All outside cables of an underwater vehicle enter its electronics housing through one round plate.

Datum: the plate's centre, seen from outside, angles counter-clockwise from the right.

- Seat: a 124.3 mm recess in the housing's flange, open inside radius 51. A face O-ring lies at radius 53.5, in the flange.
- Threads in the flange: six M3 at radius 58.5, at 40° and every 60° on.
- M10 fittings: nine at radius 41, every 30° from -150° to 90°; five at radius 18, every 72° from 1°.
- M16 fittings: two at radius 38.5, at 124° and 167°.
- Fittings seal by O-rings on the outer face. Their 13 mm shanks also need room for inside nuts, up to 5 mm high.
- Pressure: 1.0 MPa from outside, in sea water.
- Corrosion: the housing carries a zinc anode, to which the plate is bonded through its M3 screws.
- Quantity: 150 a year.

Sixteen fittings pierce this plate, so its thickness is the real decision. As a disc supported at radius 51 and 6 mm thick, it would see 1.24 × 1.0 × 51² / 6² = 90 MPa at the centre without holes.

The narrowest bridge lies between an M16 hole and an inner M10 hole: 9.4 mm of metal in a 22.6 mm pitch. There the solid disc's 75 MPa rises to about 75 × 22.6 / 9.4 = 180 MPa, against a yield of 240 for 6061-T6. At 5 mm it would be about 260, which fails. At 6 mm, 7 mm of each shank is left for its nut.

The disc is turned to 124 mm, which leaves 0.15 mm all round in the recess, and both rims have a 0.4 mm chamfer. Holes are 10.2, 16.2 and 3.4 mm, all plain: nuts hold the fittings, so no thread has to seal. Both faces stay flat for the O-rings, and the plate is anodised, except for the seats under the six M3 heads: these are masked, so that bare metal bonds the plate to the anode.

The part in CadQuery (millimetres):

```python
"""Cable plate."""

from math import cos, radians, sin
import cadquery as cq

CLEAR = {2: 2.4, 2.5: 2.9, 3: 3.4, 4: 4.5, 5: 5.5, 10: 10.2, 16: 16.2}


def polar(r, angle):
    return r * cos(radians(angle)), r * sin(radians(angle))


PLATE_R = 62
PLATE_CHAMFER = 0.4
CABLE_PLATE_T = 6  # sixteen holes weaken this plate
PLATE_BOLT_R = 58.5
PLATE_BOLTS = [polar(PLATE_BOLT_R, 40 + 60 * k) for k in range(6)]  # clear of the elbows, so that a driver reaches them
FITTING_R = 41
INNER_R = 18
POLE_R, POLES = 38.5, ("plus", "minus")  # the battery's two M16 elbows; plus is the lower, as on the battery housing's plate, which faces this one
FRONT_PORTS = {**{name: polar(FITTING_R, 90 + 30 * k) for k, name in enumerate(("tether", "vent", "V2", "V4", "H2", "H4", "H3", "V3", "V1"))},
               **{name: polar(INNER_R, 35 + 72 * k) for k, name in enumerate(("whip", "signal", "depth", "lamp", "H1"))}}
FRONT_POLES = {name: polar(POLE_R, angle) for name, angle in zip(POLES, (13, 56))}

CABLE_PLATE_HOLES = {size: [(-x, z) for x, z in ports.values()] for size, ports in ((10, FRONT_PORTS), (16, FRONT_POLES))}  # this plate looks aft
holes = CABLE_PLATE_HOLES
t = CABLE_PLATE_T

plate = (
    cq.Workplane("XY")
    .circle(PLATE_R)
    .extrude(t)
    .edges("%CIRCLE")
    .chamfer(PLATE_CHAMFER)
    .faces(">Z")
    .workplane(origin=(0, 0, t))
    .pushPoints(PLATE_BOLTS)
    .hole(CLEAR[3])
)
for size, at in holes.items():
    plate = plate.faces(">Z").workplane(origin=(0, 0, t)).pushPoints(at).hole(CLEAR[size])

result = plate
```
